A pair of these links, one on each side of a gripper finger, makes the fingertip turn when the middle joint bends.

- Each joins two pins, 3.94 mm in diameter, with centres 23.9 mm apart. It turns on both.
- It runs between the finger's side plate and the pins' screw heads, in a space 2.25 mm wide. Neighbouring fingers pass close by, so this can't grow.
- The middle joint's pin has a head on one side of the finger and a clip on the other, each 7 mm in diameter. They and the pin's end stand up to 2 mm into that space, 7.8 mm from the link's lower pin. Seen from the lower pin, they lie 110° from the link's centre line with the finger straight, and 45° with it fully bent.
- Pull: up to 75 N per link.
- Dry indoor use, no greasing; 200,000 movements between overhauls.
- Six per gripper, 1,200 a year.

The space decides the thickness: 2 mm sheet leaves 0.25 mm for coating and free movement. A flat link with two holes is quick to cut by laser from 6061, and only the 4 mm bores need reaming, in a jig that sets their distance. Hard anodising, 25 µm, gives the bores and faces a wearing surface without bushes; the lead-ins leave 1.4 mm of each bore to bear on its pin, so 75 N puts 75 / (4 × 1.4) = 13 MPa on it.

The bar is 5.5 mm wide with 7.6 mm eyes. As the finger bends, the joint pin's head or clip would run into the bar's edge, so a round relief of 4 mm radius is cut where it ends up, 5.5 mm along and 5.5 mm to the side of the lower pin. It clears head and clip by 0.5 mm and leaves 4.25 mm of width. There, 75 N gives about 17 MPa, including the bending from the one-sided cut.

Lead-ins at both ends of each bore help the pins in.

The part in FreeCAD (millimetres):

```python
"""Outer link."""

import math
import FreeCAD as App
import Part
from FreeCAD import Vector

LEAD_IN = 0.3
OUTER_FOOT, OUTER_HEAD = (6, 49.5), (-2, 72)
PIN_D = 4
SIDE_T = 2
OUTER_W, OUTER_EYE_D, OUTER_L = 5.5, 7.6, math.dist(OUTER_FOOT, OUTER_HEAD)
OUTER_RELIEF_AT, OUTER_RELIEF_D = (5.5, 5.5), 8  # the knuckle pin's head lies here when the finger is curled

UP = Vector(0, 0, 1)
DOWN = Vector(0, 0, -1)


def dog_bone(length, width, eye_d):
    eye_r, fillet_r = eye_d / 2, 3

    # Each fillet touches an eye and a straight side
    y = width / 2 + fillet_r
    x = math.sqrt((eye_r + fillet_r) ** 2 - y ** 2)
    center = Vector(x, y, 0)
    to_eye = center * (-1 / center.Length)
    middle = (to_eye + Vector(0, -1, 0)).normalize()

    # Fillet points, from the eye to the side
    nw = [center + to_eye * fillet_r, center + middle * fillet_r, Vector(x, width / 2, 0)]
    ne = [Vector(length - p.x, p.y, 0) for p in nw]
    sw = [Vector(p.x, -p.y, 0) for p in nw]
    se = [Vector(p.x, -p.y, 0) for p in ne]

    curves = [
        Part.Arc(*sw),
        Part.LineSegment(sw[2], se[2]),
        Part.Arc(*se[::-1]),
        Part.Arc(se[0], Vector(length + eye_r, 0, 0), ne[0]),
        Part.Arc(*ne),
        Part.LineSegment(ne[2], nw[2]),
        Part.Arc(*nw[::-1]),
        Part.Arc(nw[0], Vector(-eye_r, 0, 0), sw[0]),
    ]
    return Part.Face(Part.Wire([c.toShape() for c in curves]))


def lead_in(part, point, d, inward):
    cone = Part.makeCone(d / 2 + LEAD_IN, d / 2 - LEAD_IN, 2 * LEAD_IN, point, inward)
    return part.cut(cone)


def pin_bore(part, points, d, low, high):
    """A reamed hole right through, with a lead-in at each mouth."""
    for x, y in points:
        part = part.cut(Part.makeCylinder(d / 2, high - low, Vector(x, y, low)))
        part = lead_in(part, Vector(x, y, high), d, DOWN)
        part = lead_in(part, Vector(x, y, low), d, UP)
    return part


def make_outer_link():
    link = dog_bone(OUTER_L, OUTER_W, OUTER_EYE_D).extrude(Vector(0, 0, SIDE_T))
    link = link.cut(Part.makeCylinder(OUTER_RELIEF_D / 2, SIDE_T, Vector(*OUTER_RELIEF_AT, 0)))
    return pin_bore(link, [(0, 0), (OUTER_L, 0)], PIN_D, 0, SIDE_T)


result = make_outer_link()
Part.show(result)
```
